This part fixes a robot's neck and head to the top of its mast. Datum: the mast's axis, at the part's top face.

- Mast: tube 40 mm across, wall 2 mm. The neck is set up to 3 mm higher or lower, then locked. A slot in the tube's rear, 4.5 mm wide and centred 26 mm down, can keep the neck from turning.
- A 5 mm plate lies on top, with M4 screws at (22, −19), (−22, −19) and (−21, 17) mm, x sideways and y rearward. It has holes for 3 mm dowels at (±23.5, −11).
- Two neck covers meet from front and rear on faces 14 and 8 mm ahead of the axis. Their screws, 2.9 mm, pass at x = ±38, 35 mm down, through bosses that are 6 mm across on the front cover and 9.4 mm on the rear one.
- Load: 1.8 kg, centred about 130 mm ahead. Twist 2.7 N m.
- Room: ±52 mm sideways, 28 mm ahead (26 mm in the top 20 mm), 31 mm behind (narrowing over the top 25 mm to 25 mm), 45 mm down (40 mm at the rear).
- 1,000 a year.

The neck must slide, then hold without marking the tube, so I use a split clamp. Twist asks for only 2.7/0.02 = 135 N of friction at the tube's surface, and two M5 pinch screws give far more. An M4 screw from the rear enters the tube's slot as a positive stop against turning.

The body, 61 × 48 × 40 mm, is milled in one piece with its wings, from 6061 bar of at least 86 × 48 × 40 mm. The 40.2 mm bore leaves 3.9 mm of wall front and rear and 10.4 mm at the sides, where the pinch screws and the plate's threads need it. One 2 mm slit on one side lets the bore close.

Two wings, 6 mm thick, reach out to ±43 mm. The covers' bosses squeeze them, so the covers are fixed to metal. The rear bosses begin at 38 − 4.7 = 33.3 mm from the axis, but the 4.5 mm fillet at the wing's root reaches 35 mm and would lift their edge by 0.3 mm. So each wing's screw hole has a spot-face 11 mm across, milled from the rear and flush with the wing to 0.02 mm. It begins at 38 − 5.5 = 32.5 mm and leaves 0.8 mm round the boss, more than the screw's play in its holes. Dowel holes in the top, 7 mm deep, place the plate more closely than its screws could.

CAD program (build123d, mm):

```python
"""Neck clamp."""

import math
from collections import namedtuple
from build123d import *

SIDES = (1, -1)
TUBE_D = 40
SLIT = 2
CLAMP_BORE = TUBE_D + 0.2  # it takes a tube 0.15 oversize, with its anodising
NECK_SCREWS = [(s * x, z) for x, z in ((38, -35), (33, -90)) for s in SIDES]
CLAMP_HALF, CLAMP_DEPTH, CLAMP_HEIGHT, WING_HALF, WING_Y = 30.5, 24, 40, 43, (-14, -8)
CLAMP_PINCH_X, CLAMP_PINCH_Z, CLAMP_PIN_Z = 25.5, (-33, -20), -26
WING_SPOT, SPOT_SKIM = 11, 0.02  # seats the rear cover's boss, 9.4 across, clear of the fillet at the wing's root
CLAMP_SCREWS, CLAMP_DOWELS = [(22, -19), (-22, -19), (-21, 17)], [(s * 23.5, -11) for s in SIDES]
FRAME_DOWEL, DOWEL_DEPTH = (3, 10), 7
PITCH = {2: 0.4, 3: 0.5, 4: 0.7, 5: 0.8, 6: 1, 8: 1.25, 16: 1.5}
TAP_DRILL = {2: 1.6, 3: 2.5, 4: 3.3, 5: 4.2, 6: 5, 8: 6.8, 16: 14.5}
CLEARANCE = {2: 2.4, 3: 3.4, 4: 4.5, 5: 5.5, 6: 6.6, 8: 9}
DOWEL_PRESS = -0.03
CENTRE = [(0, 0)]
DOWN = (0, 0, -1)
FORTH = (0, -1, 0)
CUT = Mode.SUBTRACT


def tan(degrees):
    return math.tan(math.radians(degrees))


def mirrored(half):
    """A closed outline from its left half."""
    return [*half, *((-p[0], *p[1:]) for p in reversed(half))]


def rounded(corners, radius=0):
    """A sketch through corners (x, y) or (x, y, radius)."""
    radii = [c[2] if len(c) > 2 else radius for c in corners]
    points = [Vector(*c[:2]) for c in corners]
    arcs = []
    for before, p, after, r in zip(points[-1:] + points, points, points[1:] + points[:1], radii):
        a, b = (before - p).normalized(), (after - p).normalized()
        half = math.acos(a.dot(b)) / 2
        arcs.append((p + a * r / math.tan(half), p + (a + b).normalized() * (r / math.sin(half) - r), p + b * r / math.tan(half)))
    edges = []
    for arc, following, r in zip(arcs, arcs[1:] + arcs[:1], radii):
        if r:
            edges.append(Edge.make_three_point_arc(*arc))
        if (following[0] - arc[2]).length > 1e-6:
            edges.append(Edge.make_line(arc[2], following[0]))
    face = Face(Wire(edges))
    return face if face.normal_at().Z > 0 else -face


def level(sketch, z):
    return sketch.moved(Location((0, 0, z)))


def raised(sketch, z0, z1, draft=0, mode=Mode.ADD, on=Plane.XY):
    """Extrudes a sketch from z0 to z1; it narrows by the draft on its way."""
    for face in sketch.faces():
        face = face if (face.normal_at().Z > 0) == (z1 > z0) else -face
        extrude(on.location * level(face, z0), abs(z1 - z0), taper=draft, mode=mode)


def post(d, z0, z1, places=CENTRE, draft=0, mode=Mode.ADD, on=Plane.XY):
    """Rounds that are d across at z0 and narrow by the draft toward z1."""
    length = abs(z1 - z0)
    planes = [Plane(on.from_local_coords((x, y, z0)), x_dir=on.x_dir, z_dir=on.z_dir * (z1 - z0)) for x, y in places]
    add([Solid.make_cone(d / 2, d / 2 - length * tan(draft), length, p) if draft else Solid.make_cylinder(d / 2, length, p) for p in planes], mode=mode)


def hole(d, z0, z1, places=CENTRE, draft=0, on=Plane.XY):
    post(d, z0, z1, places, draft, CUT, on)


def slab(x0, x1, y0, y1, z0, z1, mode=Mode.ADD):
    add(Solid.make_box(abs(x1 - x0), abs(y1 - y0), abs(z1 - z0), Plane((min(x0, x1), min(y0, y1), min(z0, z1)))), mode=mode)


def turned(profile, mode=Mode.ADD):
    """Revolves corners (radius, z) or (radius, z, fillet) about z."""
    revolve(Plane.XZ.location * rounded(profile), Axis.Z, mode=mode)


Bore = namedtuple("Bore", "at along d depth tap thread sink ream", defaults=(0, 0, 0, 0))


def tapped(m, at, along, depth, through=False):
    """A metric thread; a blind one is drilled three pitches deeper."""
    return Bore(at, along, TAP_DRILL[m], depth if through else round(depth + 3 * PITCH[m], 1), m, depth)


def reamed(pin, fit, at, along, depth):
    return Bore(at, along, pin - 0.2, depth, ream=pin + fit)


def drilled(bores):
    for b in bores:
        on = Plane(b.at, z_dir=b.along)
        hole(b.ream or b.d, 0, b.depth, on=on)
        if b.tap:
            hole(b.tap, 0, b.thread, on=on)
        if b.sink:
            hole(b.sink, 0, (b.sink - b.d) / 2, draft=45, on=on)


CLAMP_OUTLINE = mirrored([(CLAMP_HALF, -CLAMP_DEPTH, 3), (CLAMP_HALF, WING_Y[0], 4.5), (WING_HALF, WING_Y[0], 1), (WING_HALF, WING_Y[1], 1), (CLAMP_HALF, WING_Y[1], 4.5), (CLAMP_HALF, CLAMP_DEPTH, 1)])
CLAMP_TOP_HOLES = [tapped(4, (x, y, 0), DOWN, 9) for x, y in CLAMP_SCREWS]
CLAMP_DOWEL_HOLES = [reamed(FRAME_DOWEL[0], DOWEL_PRESS, (x, y, 0), DOWN, DOWEL_DEPTH) for x, y in CLAMP_DOWELS]
CLAMP_BACK_HOLES = [*(Bore((CLAMP_PINCH_X, CLAMP_DEPTH, z), FORTH, CLEARANCE[5], CLAMP_DEPTH) for z in CLAMP_PINCH_Z),
                    *(tapped(5, (CLAMP_PINCH_X, -SLIT / 2, z), FORTH, 11) for z in CLAMP_PINCH_Z),
                    *(Bore((x, WING_Y[1], z), FORTH, 3.2, WING_Y[1] - WING_Y[0]) for x, z in NECK_SCREWS[:2]),
                    *(Bore((x, CLAMP_DEPTH, z), FORTH, WING_SPOT, CLAMP_DEPTH - WING_Y[1] + SPOT_SKIM) for x, z in NECK_SCREWS[:2]),
                    tapped(4, (0, CLAMP_DEPTH, CLAMP_PIN_Z), FORTH, 6, True)]

r = CLAMP_BORE / 2
with BuildPart() as clamp:
    raised(rounded(CLAMP_OUTLINE), -CLAMP_HEIGHT, 0)
    turned([(0, -CLAMP_HEIGHT), (r + 0.8, -CLAMP_HEIGHT), (r, 0.8 - CLAMP_HEIGHT), (r, 0), (0, 0)], CUT)
    slab(0, WING_HALF, -SLIT / 2, SLIT / 2, -CLAMP_HEIGHT, 0, CUT)
    drilled(CLAMP_TOP_HOLES + CLAMP_DOWEL_HOLES + CLAMP_BACK_HOLES)

result = clamp.part
```
